- Datum: the floor midway between a service robot's wheels; x sideways, y rearward, z up.
- Job: the roof of its opening hood, 20 a year, indoors.
- Hood wall below, 1.5 thick and joined all along: outer faces at x ±205, closing in front in a nose of radius 254 about (0, −117). The roof's outer face is level at z 742 back to the seam at y −77.5; ahead of y −213 it falls at 36 degrees.
- Two hinges on top at the rear: M4 screws at x ±128 and ±152, y −91. Together they carry 100 N.
- Depth camera under the slope, measured down it from y −213: a 35 x 15 window centred at 127, and M3 screws 42 apart across and 48 apart along, centred at 119.
- A gutter's floor lies at z 711 under the seam.

Level roof and slope come from one piece of 1.5 mm 5052, laser-cut, with a single 36 degree fold across the full 410 width. No joint then crosses the top where water could enter. The sloping part is cut to the nose's curve and lies on the wall's upper edge, where it is welded.

The hinges pull at the free rear edge, the weakest place of a flat sheet. A lip 20 deep is folded down along it, almost from wall to wall. Each hinge puts 50 N about 64 from a wall, or 3,200 N mm. The lip alone has 1.5 x 20² / 6 = 100 mm³, so it sees about 32 MPa. It ends 11 above the gutter's floor.

Four pressed-in M4 nuts take the hinge screws. The camera gets a 36 x 16 opening, 0.5 clear all round, and four 3.4 holes.

CAD program (build123d, mm):

```python
"""Hood top."""

import math
from build123d import *

UP = (0, 0, 1)
DOWN = (0, 0, -1)
LEFT = (1, 0, 0)
RIGHT = (-1, 0, 0)
REAR = (0, 1, 0)
SIDES = (1, -1)
CUT = Mode.SUBTRACT
CLEAR = {3: 3.4, 4: 4.5, 5: 5.5, 6: 6.6, 8: 9}  # clearance holes, ISO 273 medium
CLINCH_HOLE = {3: 4.2, 4: 5.4}
SHEET, BEND_R = 1.5, 2  # covers and cases
BEND = SHEET + BEND_R  # outside radius
SEAM = 0.5
HALF = 205
BASE_FRONT = -267
NOSE_ANGLE, NOSE_R = 52, 254
NOSE_APEX = BASE_FRONT - HALF * math.tan(math.radians(NOSE_ANGLE))
TOP_Z = 742
HOOD_SEAM = -77
SLOPE_Y, SLOPE = -213, 36
HINGE_X = 140
HOOD_HINGE = (44, 24, 4, 4.5, 14, 24, 4)
HOOD_LIP = 20
WINDOW_S = 119
WINDOW_HOLES = (42, 48)
WINDOW = (36, 16)
WINDOW_DROP = 8


def sin(a):
    return math.sin(math.radians(a))


def cos(a):
    return math.cos(math.radians(a))


def tan(a):
    return math.tan(math.radians(a))


def at(point, way=UP, across=None):
    """A place whose z points along way."""
    return Plane(point, x_dir=across, z_dir=way).location


def corners(w, h, z=0):
    return [(a * w / 2, b * h / 2, z) for a in SIDES for b in SIDES]


def rods(points, way, d, length, mode=Mode.ADD):
    with Locations(*[at(p, way) for p in points]):
        Cylinder(d / 2, length, align=(Align.CENTER, Align.CENTER, Align.MIN), mode=mode)


def holes(points, way, d, depth):
    rods(points, way, d, depth, CUT)


def pad(plane, w, h, radius, centres=((0, 0),)):
    with BuildSketch(plane) as sketch:
        with Locations(*centres):
            if 2 * radius >= min(w, h):
                SlotOverall(max(w, h), min(w, h), rotation=90 * (h > w))
            else:
                RectangleRounded(w, h, radius)
    return sketch.sketch


def bent_line(points, radii, shift=0):
    """Lines and arcs through corners that have these radii, moved by shift to the left."""
    points = [Vector(p) for p in points]
    ways = [(b - a).normalized() for a, b in zip(points, points[1:])]
    left = [Vector(-w.Y, w.X) for w in ways]
    edges, last = [], points[0] + left[0] * shift
    for k, (corner, radius) in enumerate(zip(points[1:], radii)):
        turn = math.atan2(ways[k].cross(ways[k + 1]).Z, ways[k].dot(ways[k + 1]))
        hand, reach = math.copysign(1, turn), radius * math.tan(abs(turn) / 2)
        start, end = corner - ways[k] * reach, corner + ways[k + 1] * reach
        centre = start + left[k] * hand * radius
        crown = centre + (corner - centre).normalized() * (radius - hand * shift)
        edges += [Edge.make_line(last, start + left[k] * shift), Edge.make_three_point_arc(start + left[k] * shift, crown, end + left[k + 1] * shift)]
        last = end + left[k + 1] * shift
    return edges + [Edge.make_line(last, points[-1] + left[-1] * shift)]


def strip(plane, points, t=SHEET, radii=None, shift=0):
    """The section of a bent sheet: one face runs through the corners, and the metal lies to its left."""
    turns = [(Vector(b) - Vector(a)).cross(Vector(c) - Vector(b)).Z for a, b, c in zip(points, points[1:], points[2:])]
    radii = radii or [max(t, BEND_R) + t * (turn > 0) for turn in turns]
    one, other = bent_line(points, radii, shift), bent_line(points, radii, shift + t)
    ends = [Edge.make_line(one[0] @ 0, other[0] @ 0), Edge.make_line(one[-1] @ 1, other[-1] @ 1)]
    return plane * Face(Wire(one + other + ends))


def flange(start, end, out, way, leg, t=SHEET, angle=90):
    """Folds a flange from the edge start-end of a sheet's outer face: the sheet would run on along out, and turns toward way. leg counts from the outer corner."""
    start, along = Vector(start), Vector(end) - Vector(start)
    plane = Plane(start, x_dir=out, z_dir=Vector(out).cross(Vector(way)))
    radius = max(t, BEND_R) + t
    reach = radius * tan(angle / 2)
    extrude(strip(plane, [(-t, 0), (reach, 0), (reach + leg * cos(angle), leg * sin(angle))], t), along.length, dir=along.normalized())


def closed(edges, z):
    """The face that a chord closes across the open ends of these edges."""
    return Pos(0, 0, z) * Face(Wire([*edges, Edge.make_line(edges[-1] @ 1, edges[0] @ 0)]))


def across_x(x):
    return Plane.YZ.offset(x)


def level(points, z):
    return [(x, y, z) for x, y in points]


def hinge_holes(hinge, leaf):
    return [(s * hinge[5] / 2, leaf * hinge[4], -hinge[3]) for s in SIDES]


NOSE_LINE = [(-HALF, BASE_FRONT), (0, NOSE_APEX), (HALF, BASE_FRONT)]
HOOD_AXES = [at((s * HINGE_X, HOOD_SEAM, TOP_Z + HOOD_HINGE[3]), UP, LEFT) for s in SIDES]
HOOD_SCREWS = {leaf: [tuple((axis * Pos(p)).position)[:2] for axis in HOOD_AXES for p in hinge_holes(HOOD_HINGE, leaf)] for leaf in SIDES}
ON_SLOPE = Plane((0, SLOPE_Y, TOP_Z), x_dir=RIGHT, z_dir=(0, -sin(SLOPE), cos(SLOPE)))  # the hood's sloping face; y runs downhill
WINDOW_SCREWS = [(x, WINDOW_S + s) for x, s, _ in corners(*WINDOW_HOLES)]
HOOD_LINE = [(-HALF, HOOD_SEAM - SEAM), *NOSE_LINE, (HALF, HOOD_SEAM - SEAM)]
HOOD_RADII = [BEND, NOSE_R, BEND]
ROOF_LINE = [(HOOD_SEAM - SEAM, TOP_Z), (SLOPE_Y, TOP_Z), (SLOPE_Y - HALF, TOP_Z - HALF * tan(SLOPE))]


def slope_plan(depth, inset=0):
    """The hood's plan, where it crosses the slope at a depth below its face."""
    plan = Solid.extrude(closed(bent_line(HOOD_LINE, HOOD_RADII, inset), 0), (0, 0, 2 * TOP_Z))
    return (Face.make_rect(4 * HALF, 4 * HALF, ON_SLOPE.offset(-depth)) & plan).faces()[0]


knee, rear = BEND * tan(SLOPE / 2), HOOD_SEAM - SEAM - BEND
with BuildPart() as part:
    extrude(slope_plan(SHEET), SHEET, dir=ON_SLOPE.z_dir)
    split(bisect_by=Plane(ON_SLOPE.from_local_coords((0, knee + SHEET)), z_dir=ON_SLOPE.y_dir))
    extrude(strip(across_x(0), [(rear, TOP_Z), ROOF_LINE[1], tuple(ON_SLOPE.from_local_coords((0, knee + SHEET)))[1:]], SHEET), HALF, both=True)
    flange((2 * BEND - HALF, rear, TOP_Z), (HALF - 2 * BEND, rear, TOP_Z), REAR, DOWN, HOOD_LIP, SHEET)  # carries the hinges' load to the walls
    holes(level(HOOD_SCREWS[-1], TOP_Z), DOWN, CLINCH_HOLE[4], SHEET)
    holes([ON_SLOPE.from_local_coords(p) for p in WINDOW_SCREWS], -ON_SLOPE.z_dir, CLEAR[3], SHEET)
    extrude(pad(ON_SLOPE, *WINDOW, 2, [(0, WINDOW_S + WINDOW_DROP)]), -SHEET, mode=CUT)

result = part.part
```
